This is the back of a toy puppy's rear half. A child may lean on it with 50 N and pull its tail with 90 N. Datum: the floor point below the body's swing axis; x backward, y right, z up, in mm. 100,000 a year.

- Tail: foot 8.4 across at x 30.6, z 67.4, leaning 26° back. Its 6 x 4.6 stem reaches down to z 56.7, with a 1.5 x 8 steel cross pin at (30.1, 60.7).
- Battery: rear end at x 24, top at z 57.4. It must not slide back. A foam pad on it, 14 x 14 x 3 at x 13.3, should be pressed to 2.1.
- Two 0.8 wires run forward along the middle into a saddle at x 3 to 6, bed at z 65.4, and must be gripped there.
- Lower shell: joins at z 52.5, where its lip, 1 high and 1.05 in from the outside, enters this shell. Screws of 2 mm come up at (14.5, ±13.8) from z 51.3 and at (33.1, ±7.2) from z 50.
- Hind leg stubs: x 23, 9 wide, up to z 56.9, between flange and shoulder at y 15.05 and 21.05.
- Chest shell: laps over the front of this part, which turns inside it by up to 15.6° to each side. The chest's rear edge lies at x 5 at z 52.5 and bows forward to x -1.4 at z 70.
- Yoke: carries the battery and the saddle. The front pair of screws clamps its wings between the shells. Its top, at z 64.15 from x 2.5 to 6, should be steadied from above.

Tail, battery and wires all lie along the middle, so two long ribs, 3.1 mm to each side of it, serve all three. They are 1.1 mm thick at the tip and run from x 8 to 37.

- **Battery:** their edges press the foam at z 59.5. Behind the battery a 4 mm length reaches down to z 52 and blocks its way out.
- **Tail:** the cross pin lies under notches in the ribs. At 45 N each, on 1.5 x 1.3 mm, they bear 23 MPa, which ABS holds; a glued stem would depend on a bond to soft plastic.
- **Wires:** they run between the ribs. A small tongue in front squeezes them by 0.1 mm in the saddle.

The rest is a 2 mm moulded shell that opens straight up. Four bosses come down to the screws, each tied to the wall. The seat for the tail is a flat cut at its 26° lean, and the stem's hole runs with the mould.

The front is drawn in to a ball that turns under the chest, and two short ribs end 0.1 mm above the yoke's top to steady it.

The chest does not cover the front at full turn. At z 52.5 the front edge lies at x 2.8, 18.8 mm out to the side, and swings back to 2.8 cos 15.6° + 18.8 sin 15.6° = 7.8. The chest ends at x 5, so a slit of about 3 mm opens on one side. From z 52.5 to 61.8 the edge must come forward to x -2, and the chest's rear screws, whose bosses it would then meet on the other side, must move 3 mm forward.

CAD program (CadQuery, mm):

```python
"""Upper rump shell."""

import math
import cadquery as cq

WALL = 2
RIB = 1.2
DRAFT, SHUT_OFF = 0.6, 3  # the second where the halves of a mould shut on each other
FAR = 150  # beyond every piece
LIP, LIP_HIGH, LIP_PLAY = 1, 1, 0.1  # stepped joint of two shells
PLAY = 0.1  # a side, where one moulding is located in another
PILOT = 1.7
BOSS = 4.1
PARTING = 52.5
CHEST_EDGE_X, CHEST_EDGE_BOW = 5, (0.0145, 0.021)  # its rear edge at the parting, and how it bows forward below and above
TOWER_TOP = 50
# egg-like bodies: length from the widest place to each end, half the width, depth to each side of the parting,
# fullness toward each of those five (2 is an ellipse, 3 is nearly square), and how the width and the two depths grow
RUMP_X, RUMP = 13.9, ((31.3, 25.3), 21, (21, 19.4), (2.5, 2.6, 2.15, 2.3, 2.15), (0, -0.19, -0.05))
WAIST = ((19, 19), 19, (18.7, 17.8), (2.5,) * 5, (0, 0, 0))  # the ball that turns inside the chest
WAIST_CLEAR = 17  # degrees to each side; the crank swings it by 14.3, and play adds 1.3
RUMP_EDGE_TOP = ((2.8, PARTING), (2.4, 59.5), (-0.8, 61.8), (-3, 66.5), (-4, 73))  # its front edge: x, z
YOKE_SCREW, RUMP_SCREW = (14.5, 13.8, 62), (33.1, 7.2, 59.5)  # x, y, end of the pilot hole
TAIL_AT = (30.6, 67.4)
TAIL_LEAN = 26
TAIL_STEM = (6, 4.6)
TAIL_PIN = 1.5
TAIL_PIN_AT = (30.1, 60.7)
HIND_STUB, HIND_SEAT, HIND_FLANGE = 23, 21, 15.2  # the x of a hind leg's stub; the y of its seat and of its flange
STUB_W, STUB_UP, STUB_DOWN, STUB_CORNER, STUB_FLARE = 9, 4.4, 7.2, 2.2, 0.4  # ten-sided, from the parting; 24 MPa with 70 N at the wheel
STUB_PAD = (1.2, 1.7)
STUB_PLAY = 0.05
STUB_CHEEK = 1.1  # of its seat in the upper shells
CUP_TOP = 60.6
LUG_BOSS = 1
ARM_T = 2.4
YOKE_PLAY = 0.15
YOKE_X = (2.5, 6)
YOKE_Y = (10.2, 12.6)
WING_Z = 49.1
WING_T = 2.2
CELL, CELL_PLAY = (26.5, 20, 7), 0.2  # pouch cell 702025
POCKET_X = -2.7
POCKET_FLOOR = 50.6
CHANNEL_X, CHANNEL_Y, CELL_STOP, CELL_STOP_Z = (8, 37), 3.1, 4, 52  # two ribs under the back; they reach down behind the cell
FOAM_X = 13.3
FOAM_SQUEEZED = 2.1
WIRE_D = 0.8  # 30 AWG
SADDLE_X = (3, 6)
SADDLE_BED = 65.4
WIRE_GRIP = 0.1


def sin(degrees):
    return math.sin(math.radians(degrees))


def cos(degrees):
    return math.cos(math.radians(degrees))


def tan(degrees):
    return math.tan(math.radians(degrees))


UPPER_ARM_BOTTOM = CUP_TOP + LUG_BOSS + YOKE_PLAY
YOKE_TOP = WING_Z + WING_T
CELL_BACK = POCKET_X + CELL_PLAY + CELL[0]
FOAM_BED_Z = POCKET_FLOOR - (FOAM_X - POCKET_X) * sin(DRAFT) + CELL[2] * cos(DRAFT)  # the pocket's floor has the draft of a slide
WIRE_SLOT = 2 * WIRE_D + PLAY

RUMP_CENTRE, RUMP_SIZE = (RUMP_X - 4, 0, PARTING), (28, 20, 20)
RUMP_SEAM, RUMP_AROUND, RUMP_WITHIN = 180, 72, 0.15  # where its seam is, and how closely its skin follows it


def bead(body, along, across, deep):
    """About how far outside an egg-like body a point lies."""
    length, width, depth, full, taper = body
    run = min(max(2 * along / sum(length), -1.5), 1.5)
    u = abs(along / length[along > 0]) ** full[along > 0]
    v = abs(across / width / math.exp(taper[0] * run)) ** full[2]
    w = abs(deep / depth[deep > 0] / math.exp(taper[1 + (deep > 0)] * run)) ** full[3 + (deep > 0)]
    return ((u + v + w) ** 0.4 - 1) * (sum(length) + 2 * width + sum(depth)) / 6


def blend(a, b, radius):
    """Two bodies as one, with a fillet between them."""
    return min(a, b) - max(radius - abs(a - b), 0) ** 2 / (4 * radius)


def chest_edge(z):
    """The x of the chest's rear edge at this height."""
    return CHEST_EDGE_X - CHEST_EDGE_BOW[z > PARTING] * (z - PARTING) ** 2


def rump_reach(x, y, z):
    """The haunches, drawn in to a ball wherever the chest's edge sweeps over them."""
    bow = (CHEST_EDGE_X - chest_edge(z)) * min(abs(z - PARTING) / 16, 1)  # less of it near the parting, which leaves draft there
    behind = max(x - math.hypot(y, 2) * tan(WAIST_CLEAR) - CHEST_EDGE_X + bow + 0.8, 0)
    ball = bead(WAIST, 0, math.hypot(x, y), z - PARTING) - 1.3 * behind ** 2 / (behind + 3)
    return -blend(-bead(RUMP, x - RUMP_X, y, z - PARTING), -ball, 3.5)


def spot(way):
    """Where a ray from the centre leaves the body, and the normal there."""
    def on_ray(t):
        return [c + t * v for c, v in zip(RUMP_CENTRE, way)]
    near, far = 0.2, 1.8
    for _ in range(6):
        middle = (near + far) / 2
        near, far = (middle, far) if rump_reach(*on_ray(middle)) < 0 else (near, middle)
    inner, outer = rump_reach(*on_ray(near)), rump_reach(*on_ray(far))
    x, y, z = on_ray(near + (far - near) * inner / (inner - outer))
    steps = ((0.3, 0, 0), (0, 0.3, 0), (0, 0, 0.3))
    return (x, y, z), [rump_reach(x + i, y + j, z + k) - rump_reach(x - i, y - j, z - k) for i, j, k in steps]


def under(way, inset):
    """That place, moved in by a wall."""
    place, normal = spot(way)
    depth = inset / math.hypot(*normal)
    return cq.Vector(*(p - n * depth for p, n in zip(place, normal)))


def ring(rise, inset):
    a, b, c = RUMP_SIZE
    turns = [RUMP_SEAM + 360 * k / RUMP_AROUND for k in range(RUMP_AROUND)]
    return [under((a * cos(rise) * cos(turn), b * cos(rise) * sin(turn), c * sin(rise)), inset) for turn in turns]


def skin(inset=0):
    """One smooth skin over rings of points; the first and the last ring are its poles."""
    count = 3 * RUMP_AROUND // 4
    rings = [ring(-90 + 180 * k / count, inset) for k in range(count + 1)]
    rings = [rings[0][:1] * RUMP_AROUND, *rings[1:-1], rings[-1][:1] * RUMP_AROUND]
    face = cq.Face.makeSplineApprox(
        [points + points[:1] for points in rings], tol=RUMP_WITHIN * (2 if inset else 1), minDeg=3, maxDeg=3
    )
    # a shell is sewn from two faces or more; these meet below the parting, where nothing of them remains
    halves = face.split(cq.Face.makePlane(2 * FAR, 2 * FAR, (0, 0, PARTING - 5), (0, 0, 1))).Faces()
    return cq.Workplane(obj=cq.Solid.makeSolid(cq.Shell.makeShell(halves)))


def rim(inset, start, end):
    """The body's outline at its parting, moved in and drawn up from one height to another."""
    points = [(p.x, p.y) for p in ring(0, inset)[::2]]
    return (
        cq.Workplane(origin=(0, 0, start))
        .spline(points, periodic=True, parameters=list(range(len(points) + 1)), makeWire=True)
        .extrude(end - start)
    )


def rib(long, wide, tip, root, x=0, y=0):
    """A rib or pocket along z: of this size at its tip, and wider by its draft toward its root."""
    grow = 2 * abs(root - tip) * tan(DRAFT)
    return (
        cq.Workplane(origin=(x, y, tip))
        .rect(long, wide)
        .workplane(offset=root - tip)
        .rect(long + grow, wide + grow)
        .loft(ruled=True)
    )


def boss(x, y, end, turn, tip, tie=RIB):
    """A boss of an upper shell, tied to the wall: x, y, end of the pilot hole, and the way to the wall."""
    root = end + 8
    high, deep = root - tip, end - tip
    pillar = cq.Solid.makeCone(BOSS / 2, BOSS / 2 + high * tan(0.8), high, cq.Vector(0, 0, tip))
    # the hole for a tapping screw; it narrows by its draft
    pilot = cq.Solid.makeCone(PILOT / 2, PILOT / 2 - deep * tan(DRAFT), deep, cq.Vector(0, 0, tip))
    return (
        cq.Workplane(obj=pillar)
        .union(rib(6, tie, PARTING + LIP_HIGH + 3 * LIP_PLAY, root, x=3))
        .cut(cq.Workplane(obj=pilot))
        .rotate((0, 0, 0), (0, 0, 1), turn)
        .translate((x, y, 0))
    )


def stub_outline(sides=0, ends=0):
    """The section of a leg's stub, grown at its sides and at its ends; its flanks lean, for the shells' moulds shut off there."""
    w, up, down, corner = STUB_W / 2 + sides, STUB_UP + ends, STUB_DOWN + ends, STUB_CORNER + 0.6 * sides
    half = [(w - corner, -down), (w - (down - corner) * tan(SHUT_OFF), corner - down), (w, 0), (w - (up - corner) * tan(SHUT_OFF), up - corner), (w - corner, up)]
    return [*half, *((-x, y) for x, y in half[::-1])]


def stub_pads():
    """The seats of a pair of legs; their faces have the draft."""
    reach = 2 * STUB_DOWN
    return (
        cq.Workplane("XZ", origin=(HIND_STUB, -HIND_FLANGE, PARTING))
        .polyline(stub_outline(*STUB_PAD))
        .close()
        .extrude(10)
        .edges("|Y")
        .filter(lambda edge: abs(edge.Center().z - PARTING) > 1)
        .fillet(3)
        .intersect(rib(2 * STUB_W, 2 * (HIND_SEAT - reach * tan(DRAFT)), PARTING + reach, PARTING - reach, x=HIND_STUB))
        .mirror("XZ", union=True)
    )


def stub_holes():
    mouth = STUB_FLARE + 2 * STUB_PLAY
    sections = (
        (STUB_PLAY, HIND_FLANGE - 1),
        (STUB_PLAY, HIND_SEAT - STUB_FLARE - STUB_PLAY),
        (mouth, HIND_SEAT),
        (mouth, FAR / 3),
    )
    wires = [
        cq.Wire.makePolygon([cq.Vector(HIND_STUB + x, -out, PARTING + z) for x, z in stub_outline(more, more)], close=True)
        for more, out in sections
    ]
    return cq.Workplane(obj=cq.Solid.makeLoft(wires, True)).mirror("XZ", union=True)


def torso_room():
    """The hollow of the shell and all beyond its parting, with the groove for the lip, and the seats of two legs."""
    pad = STUB_W / 2 + STUB_PAD[0] + 0.2
    groove = rim(LIP - LIP_PLAY / 2, PARTING, PARTING + LIP_HIGH + 2 * LIP_PLAY)
    # no lip at the legs, along the front edge and at the yoke's wings
    for start, end in ((HIND_STUB - pad, HIND_STUB + pad), (-30, 5), (YOKE_SCREW[0] - 3, HIND_STUB)):
        groove = groove.cut(
            cq.Workplane(origin=((start + end) / 2, 0, PARTING + LIP_HIGH)).box(end - start, 60, 2 * LIP_HIGH)
        )
    parting = cq.Workplane(origin=(0, 0, PARTING - FAR / 2)).box(2 * FAR, 2 * FAR, FAR).union(groove)
    # the flange of a leg bears on this
    cheeks = rib(STUB_W + 2 * STUB_CHEEK, 8, PARTING, PARTING + 20, HIND_STUB, HIND_FLANGE + 4).mirror("XZ", union=True)
    return skin(WALL).cut(cheeks, clean=False).union(parting).union(stub_holes())


def upper_rump_outside():
    tail_seat = cq.Plane(
        origin=(TAIL_AT[0], 0, TAIL_AT[1]), xDir=(0, -1, 0), normal=(sin(TAIL_LEAN), 0, cos(TAIL_LEAN))
    )
    stem = (  # for the tail's stem
        cq.Workplane(origin=(TAIL_PIN_AT[0], 0, TAIL_PIN_AT[1] + TAIL_PIN))
        .slot2D(*TAIL_STEM)
        .extrude(10, taper=-DRAFT)
    )
    return (
        skin()
        .union(stub_pads(), clean=False)
        .cut(cq.Workplane(tail_seat).rect(2 * FAR, 2 * FAR).extrude(FAR), clean=False)
        .cut(stem, clean=False)
    )


def across(points, reach):
    """An outline (x, z) drawn right across the torso."""
    return cq.Workplane("XZ").polyline(points).close().extrude(reach, both=True)


def upper_rump_inside():
    stop, pad = CELL_BACK + CELL_PLAY, FOAM_BED_Z + FOAM_SQUEEZED
    # they press on the cell's pad and shut its pocket; the feed wires run between them
    channel = rib(CHANNEL_X[1] - CHANNEL_X[0], RIB - 0.1, CELL_STOP_Z, PARTING + 25, sum(CHANNEL_X) / 2, CHANNEL_Y)
    cell = [(0, PARTING - 5), (stop + 0.6, PARTING - 5), (stop + 0.6, CELL_STOP_Z), (stop, CELL_STOP_Z + 1), (stop - 0.1, pad), (0, pad)]
    behind = [(stop + CELL_STOP - 0.1, PARTING - 5), (FAR, PARTING - 5), (FAR, pad), (stop + CELL_STOP, pad)]
    notch = (  # the tail's pin bears in these notches
        cq.Workplane("XZ", origin=(TAIL_PIN_AT[0], 0, TAIL_PIN_AT[1] - 2))
        .slot2D(4 + TAIL_PIN + PLAY, TAIL_PIN + PLAY, 90)
        .extrude(2 * CHANNEL_Y, both=True)
    )
    channel = channel.cut(across(cell, 2 * CHANNEL_Y)).cut(across(behind, 2 * CHANNEL_Y)).cut(notch)
    # tongue over the saddle
    tongue = rib(SADDLE_X[1] - SADDLE_X[0] - 0.4, WIRE_SLOT - 3 * PLAY, SADDLE_BED + WIRE_D - WIRE_GRIP, PARTING + 25, sum(SADDLE_X) / 2)
    # they steady the yoke
    steady = rib(YOKE_X[1] - YOKE_X[0], RIB, UPPER_ARM_BOTTOM + ARM_T + PLAY, PARTING + 25, sum(YOKE_X) / 2, YOKE_Y[0] / 2)
    ribs = (
        channel
        .union(steady)
        .union(boss(*YOKE_SCREW, 100, YOKE_TOP, BOSS - 0.4))
        .union(boss(*RUMP_SCREW, 22, TOWER_TOP))
        .mirror("XZ", union=True)
        .union(tongue)
    )
    before_rump = across([*RUMP_EDGE_TOP, (-30, RUMP_EDGE_TOP[-1][1]), (-30, PARTING)], 30)
    return torso_room().union(before_rump).cut(ribs)


outside = upper_rump_outside()
inside = upper_rump_inside()

result = outside.cut(inside)
```
